Background: two opposed pistons turn a valve shaft through this lever. Each piston carries a roller that moves in a straight line, 19.5 mm to one side of the shaft's axis.

Requirements (datum: shaft axis and mid-height, mm):

1. Carry 180 Nm, both ways; each roller then presses with up to 3.4 kN.
2. Guide rollers of diameter 11 from 44° before mid-stroke to 48° after it, so 19.5 to 29.1 from the axis.
3. Turn inside a 68 bore, and between fork faces at ±8.4.
4. Fit a shaft seat of diameter 22.96 with two flats 20.2 across. The flats face the rollers at mid-stroke.
5. Take an 8 mm spring pin, 40 long, with a 5 mm one inside it, at mid-height and parallel to the flats.
6. Enter through the open end of the bore, and be right either way up.
7. Run greased, in filtered air; 8,000 a year.

A roller that presses a flat flank with 3.4 kN over 16 mm makes about 1,200 MPa of contact pressure. That calls for hardened steel, here O1 tool steel, milled from flat bar and ground after hardening.

Two open slots, 11.1 mm wide, give each roller 0.1 mm of play. The tips lie on a 32.4 mm radius: their upper and lower edges pass 0.6 mm clear of the round bore, with 2.5 mm of flank left beyond the roller's line of contact at its farthest. At mid-stroke the roller's centre is only 0.25 mm from that of the slot's round end, so end and flanks are ground together, without a step.

The tightest place is the web between slot and bore. The bore's two flats leave 3.5 mm there, where a round bore would leave 2.1 mm. They also clock the yoke on the shaft.

At 16 mm thick it clears the forks by 0.4 mm a side, and the 8 mm cross hole leaves 4 mm to each face. The hub is 44 mm wide, so the pins end inside it. The shape is symmetric, so it can't be fitted upside down.

CAD program (CadQuery, mm):

```python
"""Yoke."""

from math import radians, tan
import cadquery as cq

EDGE, SMALL_EDGE = 0.5, 0.3  # edge breaks and lead-ins
CRANK = 19.5  # from the bore's axis to each piston pin
HUB = 23
HUB_FLATS = 20.2
CROSS_PIN = 8
YOKE_THICK, YOKE_WIDTH, YOKE_FLAT, YOKE_TIP_R, YOKE_TAPER, YOKE_CORNER_R = 16, 44, 12, 32.4, 22, 2
YOKE_PLAY, YOKE_BORE_R = 0.12, 1  # on its seat, and the corners of its bore
ROLLER = 11
SLOT_WIDTH, SLOT_BOTTOM = ROLLER + 0.1, CRANK - ROLLER / 2 - 0.3
SLOT_END = SLOT_BOTTOM + SLOT_WIDTH / 2  # centre of each slot's round end, which is ground flush with the flanks: the roller lies in it at mid-stroke


def slope(angle):
    return tan(radians(angle))


def yoke_body():
    """A hub with tapered flanks and an open slot toward +X and -X; its tips are rounded to clear the bore."""
    flat, side = YOKE_FLAT / 2, YOKE_WIDTH / 2
    half = [(YOKE_WIDTH, side - (YOKE_WIDTH - flat) * slope(YOKE_TAPER)), (flat, side)]
    half += [(-x, y) for x, y in reversed(half)]
    tips = cq.Workplane("XY").circle(YOKE_TIP_R).extrude(YOKE_THICK, both=True)
    slots = (
        cq.Workplane("XY")
        .pushPoints([(SLOT_END + CRANK, 0), (-SLOT_END - CRANK, 0)])
        .slot2D(2 * CRANK + SLOT_WIDTH, SLOT_WIDTH)
        .extrude(YOKE_THICK, both=True)
    )
    return (
        cq.Workplane("XY")
        .polyline(half + [(-x, -y) for x, y in half])
        .close()
        .extrude(YOKE_THICK / 2, both=True)
        .intersect(tips)
        .edges("|Z")
        .filter(lambda e: abs(e.Center().y) > 1)
        .fillet(YOKE_CORNER_R)
        .cut(slots)
        .edges("|Z")
        .filter(lambda e: abs(e.Center().x) > CRANK + ROLLER / 2 and abs(e.Center().y) < SLOT_WIDTH / 2 + 0.01)
        .chamfer(SMALL_EDGE)
    )


def yoke_bore():
    """Round, with a flat under each slot, which leaves a thick web there."""
    flats = cq.Workplane("XY").box(HUB_FLATS + YOKE_PLAY, 2 * HUB, 4 * YOKE_THICK)
    return (
        cq.Workplane("XY")
        .circle((HUB + YOKE_PLAY) / 2)
        .extrude(YOKE_THICK, both=True)
        .intersect(flats)
        .edges("|Z")
        .fillet(YOKE_BORE_R)
    )


yoke = (
    yoke_body()
    .cut(yoke_bore())
    .faces("|Z")
    .edges(cq.selectors.BoxSelector((-HUB / 2, -HUB / 2 - 0.5, -YOKE_THICK), (HUB / 2, HUB / 2 + 0.5, YOKE_THICK)))
    .chamfer(SMALL_EDGE)
)

# both ends of the spring pins' hole
for mouth in (cq.Plane((0, YOKE_WIDTH / 2, 0), (1, 0, 0), (0, 1, 0)), cq.Plane((0, -YOKE_WIDTH / 2, 0), (1, 0, 0), (0, -1, 0))):
    yoke = (
        cq.Workplane(mouth)
        .add(yoke)
        .pushPoints([(0, 0)])
        .cskHole(CROSS_PIN, CROSS_PIN + 2 * EDGE, 90, YOKE_WIDTH / 2)
    )

result = yoke
```
